Phones up to 200 g and 10 mm thick stand on their long edge on a rover's plastic foot, pressed down by a sprung jaw with up to 14 N, and must neither slip nor get scratched as the rover starts and stops. The foot is a flat U, 42 mm wide and 18 mm from its open rear to its front edge, with bars 6.5 mm wide and front corners rounded to 8 mm. The phone's front face is 0.3 mm behind the front edge, and a lining of up to 2 mm still leaves the jaw enough opening. The rover works indoors, and 50 linings a year are needed.

Grip and a soft face call for rubber. EPDM sheet, 1 mm thick, uses half of the height allowed and is laser cut, since a flat piece needs no mould.

The load is small. The phone's weight and the jaw give 2 + 14 = 16 N on a strip about 40 mm long and 6 mm wide, or 0.07 MPa, so the thin sheet hardly squashes.

A straight strip on the front bar would carry a 10 mm phone. I let the pad follow the whole U instead. Its edges then line up with the foot's, which places it for gluing, and a phone that is pushed in too far back still meets rubber on the side bars. The outline takes over the 6.5 mm bars and the 8 mm corners.

CAD program (CadQuery, mm):

```python
"""Foot pad."""

import cadquery as cq

BACK_X = 3
FOOT_X = 21
FOOT_W = 42
FOOT_BAR = 6.5
FOOT_CORNER = 8
FOOT_PAD_T = 1


def foot_pad():
    """The U that the phone stands on."""
    opening = (
        cq.Workplane("XY")
        .center(BACK_X, 0)
        .rect(2 * (FOOT_X - BACK_X - FOOT_BAR), FOOT_W - 2 * FOOT_BAR)
        .extrude(FOOT_PAD_T)
        .edges("|Z")
        .fillet(1.5)
    )
    return (
        cq.Workplane("XY")
        .center((BACK_X + FOOT_X) / 2, 0)
        .rect(FOOT_X - BACK_X, FOOT_W)
        .extrude(FOOT_PAD_T)
        .edges("|Z and >X")
        .fillet(FOOT_CORNER)
        .cut(opening)
    )


result = foot_pad()
```
